Inside a servo's gear room, two bearings need support halfway up. Design the piece that spans the room and holds them. Origin: the case's centre line, in the top face of the two piers it rests on.

- Piers: 2 mm dowels, 1.8 proud, at (6.2, -7.1) and (-0.2, 7.1); M1.6 threads at (3.0, -7.1) and (-3.4, 7.1).
- Ball bearing, 6 mm outside, at (-4.19, -3.5), its flange against the underside; under 100 N.
- Bush, 3.7 mm outside and 2.3 long under a 0.3 flange, at (-5.17, 2.1), put in from above; 500 N at peak.
- Keep clear of a 7.75 pinion at (3.0, 1.4), a 13.2 gear at (12.4, 0), a 4.05 pinion at (-11.8, -0.3) and walls at y = ±9.15, which slant in by 20° from (7.0, -9.15) to the right and from (-7.0, 9.15) to the left, each bend rounded to 5. A 12.6 wheel turns above, round (3.0, 1.4), from z = 2.85.

Nothing loose may reach the gears. Yearly: 1,500.

What matters is where the two bearings stand, so their seats and the dowel holes are milled in one set-up, in 6061-T6 plate. Dowels locate the bridge; the screws pass through 1.8 mm holes and only clamp. They go in with thread locker. Should one still back out, its 1.3 high head meets the rim of the gear cap, at z = 6.1, after 2.4 mm, while 1.2 of its 3.6 mm of thread is still in the pier.

The plate is 2.4 thick. That holds the bush's full 2.3, and the top of its flange, at 2.7, still passes 0.15 under the wheel.

The outline follows the gears. Between its two feet the plate is cut back to x = -1.2, which clears the 7.75 pinion by 0.33. The feet reach out to the piers at y = ±8.9, short of the walls. The front foot's outer corner is rounded to 1.2 and so passes the slanting wall by 0.18.

The wheel's rim passes over part of the rear dowel. So the dowel holes are 2.02 wide for 1.9 mm and then narrow to 1.8, and a dowel that works loose stops at the step. Both bearings are pressed into through holes, each with its flange against the plate.

The model, in OpenSCAD:

```openscad
// Gear bridge. Origin: on the case's centre line, in the face that lies on the piers.

$fn = 96;
eps = 0.01;

M16_CLEAR = 1.8;
MESHES = [[0.3, 9, 35], [0.3, 9, 46], [0.3, 11, 36], [0.4, 11, 30], [0.5, 13, 25]];  // module, pinion, wheel
LIGHT_PRESS = 0.01;
FIRST_BEARING_D = 6;
THIRD_BUSH_SEAT_D = 3.7;

function centres(mesh) = mesh[0] * (mesh[1] + mesh[2]) / 2;

// The axis that lies one centre distance to the left (or with side 1 to the right), at y.
function next_axis(axis, mesh, y, side = -1) =
    [axis[0] + side * sqrt(pow(centres(mesh), 2) - pow(y - axis[1], 2)), y];

OUTPUT = [12.4, 0];
FOURTH = next_axis(OUTPUT, MESHES[4], 1.4);
THIRD = next_axis(FOURTH, MESHES[3], 2.1);
SECOND = next_axis(THIRD, MESHES[2], -0.3);
FIRST = next_axis(SECOND, MESHES[1], -3.5, side = 1);
POCKET_R = 2.5;
SEAT_RUN_ON = 0.1;
REAM_STOCK = 0.2;
SEAT_EDGE = 0.2;
BRIDGE_T = 2.4;
BRIDGE_LEFT = -8.2;
BRIDGE_Y = 8.9;
BRIDGE_R = 3;
BRIDGE_BAY = [[-1.2, -1.6], [-1.2, 4.3]];  // the corners round the fourth pinion
BRIDGE_KNEE = 3;  // the y where the left edge turns in
// The piers' left faces, width, and inner face
FRONT_PIER = 1.4;
REAR_PIER = -5;
PIER_W = 6.6;
PIER_Y = 5.3;
PIER_R = 1.2;
PIER_HOLES_Y = 7.1;
PIER_SCREW_AT = 1.6;
PIER_DOWEL_AT = 4.8;
function pier_holes(x) = [[FRONT_PIER + x, -PIER_HOLES_Y], [REAR_PIER + x, PIER_HOLES_Y]];
BRIDGE_SCREWS = pier_holes(PIER_SCREW_AT);
DOWELS = pier_holes(PIER_DOWEL_AT);
DOWEL_L = 5;
DOWEL_SLIP_D = 2.02;
DOWEL_DEPTH = 3.2;
FIRST_SEAT_D = FIRST_BEARING_D - LIGHT_PRESS;

function unit(v) = v / norm(v);

// The arc of radius r that rounds the corner at `at`, between its neighbours.
function corner_arc(before, at, after, r, steps = 24) =
    let (
        a = unit(at - before),
        b = unit(after - at),
        turn = atan2(a[0] * b[1] - a[1] * b[0], a * b),
        side = sign(turn),
        centre = at - a * r * tan(abs(turn) / 2) + side * r * [-a[1], a[0]],
        start = atan2(a[1], a[0]) - 90
    )
    [for (i = [0 : steps])
        let (t = start + turn * i / steps)
        centre + side * r * [cos(t), sin(t)]];

// A polygon through [x, y, corner radius].
module outline(corners) {
    n = len(corners);
    xy = [for (c = corners) [c[0], c[1]]];
    polygon([for (i = [0 : n - 1])
        each corner_arc(xy[(i + n - 1) % n], xy[i], xy[(i + 1) % n], corners[i][2])]);
}

module bridge_plan() {
    front = FRONT_PIER + PIER_W;
    rear = REAR_PIER + PIER_W;
    outline([
        [BRIDGE_LEFT, -BRIDGE_Y, BRIDGE_R],
        [front, -BRIDGE_Y, PIER_R],
        [front, -PIER_Y, PIER_R],
        for (at = BRIDGE_BAY) [at[0], at[1], POCKET_R],
        [rear, PIER_Y, PIER_R],
        [rear, BRIDGE_Y, PIER_R],
        [REAR_PIER, BRIDGE_Y, PIER_R],
        [BRIDGE_LEFT, BRIDGE_KNEE, BRIDGE_R]
    ]);
}

// The stock drill that goes before a reamer.
function drilled_for(d) = round((d - REAM_STOCK) * 10) / 10;

// A round seat from z = 0 downward with its lead-in; a reamed one is drilled on to `floor_z`.
module seat(d, depth, floor_z = 0) {
    r = d / 2;
    drilled = drilled_for(d) / 2;
    bottom = floor_z > 0
        ? [[drilled, -depth], [drilled, -floor_z], [0, -floor_z]]
        : [[0, -depth]];
    rotate_extrude()
        polygon([
            [0, eps], [r + SEAT_EDGE, eps], [r + SEAT_EDGE, 0],
            [r, -SEAT_EDGE], [r, -depth], each bottom
        ]);
}

module from_above(z, points)
    for (p = points)
        translate([p[0], p[1], z])
            children();

module from_below(z, points)
    for (p = points)
        translate([p[0], p[1], z])
            rotate([180, 0, 0])
                children();

difference() {
    linear_extrude(BRIDGE_T)
        bridge_plan();
    from_below(0, [FIRST])
        seat(FIRST_SEAT_D, BRIDGE_T + eps);
    from_above(BRIDGE_T, [THIRD])
        seat(THIRD_BUSH_SEAT_D, BRIDGE_T + eps);
    from_below(0, DOWELS)
        seat(DOWEL_SLIP_D, DOWEL_L - DOWEL_DEPTH + SEAT_RUN_ON, BRIDGE_T + eps);
    from_above(-eps, BRIDGE_SCREWS)
        cylinder(d = M16_CLEAR, h = BRIDGE_T + 2 * eps);
}
```
